Riders rest a forearm on this all day, and push down on it with up to 670 N when they shift in the seat. It tops the armrest of an outdoor power chair, 400 a year.

Underneath is a thin plastic shell, open at the top. Its rim is 308 mm long, about 63 mm wide in the middle, 54 mm at the front and 50 mm at the rear. Inside, 13 mm below the rim, lies a flat metal bar 25 mm wide. It starts 10 mm behind the shell's front end and is 258 mm long. The shell's rim must not take the rider's push. At the bar's level the shell is 51 mm wide inside at most, 42 mm in front and 38 mm at the rear. Its inside is 281 mm long there, and starts 5 mm behind the shell's front end.

Sweat, rain and cleaning agents all get on it. Staff should be able to pull it off and replace it without tools.

Soft, washable and without seams points to self-skinning foam, moulded in one piece over a stiff core: the skin keeps water out and needs no cover.

The top follows the shell's outline, so no edge sticks out. It is 23.5 mm high at its crest and falls away lengthwise on a 1,900 mm radius, to about 19 mm in front and 15 mm at the rear, so the forearm meets no hard end. The upper edge has a 5 mm radius, and the sides lean in by 3 degrees to leave the mould.

The push has to reach the metal bar, not the thin rim. A block under the pad, 257 × 34 mm and 13 mm deep, therefore goes down into the shell and stands on the taped bar. It doesn't keep the pad from sliding, as it has at least 4 mm of room at each side and 13 mm at each end. Its sides taper by 5 degrees, which helps both the mould and the fitting. Hook-and-loop tape on the bar holds it, also against sliding, and a pull takes it off.

With foam throughout, the rim would still take part of the push: 670 N on 250 × 25 mm of bar is 0.11 N/mm², under which soft foam gives by millimetres. So a stiff core of glass-filled nylon is moulded in. It forms the whole block, down to the tape, and spreads above it as a 5 mm plate to 6 mm inside the pad's outline. That leaves 18.5 mm of foam over the plate at the crest, and over 10 mm at the rear. The block is just as deep as the bar lies below the rim, so the closed tape, about 3 mm thick, holds the underside that far clear of the rim.

CAD program (CadQuery, mm):

```python
"""Arm pad. X runs to the rear, with the shell's front end at -33; Z runs up from the pad's underside, which the closed tape holds about 3 above the shell's rim."""

import cadquery as cq

ARM_S = (-33, 275)
ARM_W = 64
ARM_H = 28


def arm_plan(front, rear, half):
    """In plan, fuller in the middle."""
    middle = (front + rear) / 2
    corners = [(front, 5 - half), (middle, -half), (rear, 7 - half), (rear, half - 7), (middle, half), (front, half - 5)]
    return (
        cq.Sketch()
        .polygon(corners + corners[:1])
        .vertices("<X or >X")
        .fillet(9)
        .reset()
        .vertices("<Y or >Y")
        .fillet(600)
        .reset()
    )


SPINE = (-23, 235, 25, 12)
CORE_T, CORE_INSET = 5, 6  # the core's plate, and how far it stays inside the pad's outline


def make_pad_core():
    """Glass-filled nylon: a plate under the foam, and the block that stands on the taped bar."""
    plate = (
        cq.Workplane("XY")
        .placeSketch(arm_plan(ARM_S[0] + CORE_INSET, ARM_S[1] - CORE_INSET, ARM_W / 2 - CORE_INSET))
        .extrude(CORE_T)
    )
    x0, x1 = SPINE[0] + 7, SPINE[1] + 6
    block = (
        cq.Workplane("XY", origin=((x0 + x1) / 2, 0, 0))
        .placeSketch(cq.Sketch().rect(x1 - x0, 34).vertices().fillet(8).reset())
        .extrude(3 + SPINE[3] - ARM_H, taper=5)
    )
    return plate.union(block)


def make_arm_pad():
    """The finished pad in one piece, foam and core together; make_pad_core gives the core alone, for its own mould."""
    crown = cq.Workplane("XZ", origin=(ARM_S[0] + 130, 0, 23.5 - 1900)).circle(1900).extrude(50, both=True)
    return (
        cq.Workplane("XY")
        .placeSketch(arm_plan(*ARM_S, ARM_W / 2))
        .extrude(24, taper=3)
        .intersect(crown)
        .faces(">Z")
        .edges()
        .fillet(5)
        .union(make_pad_core())
    )


result = make_arm_pad()
```
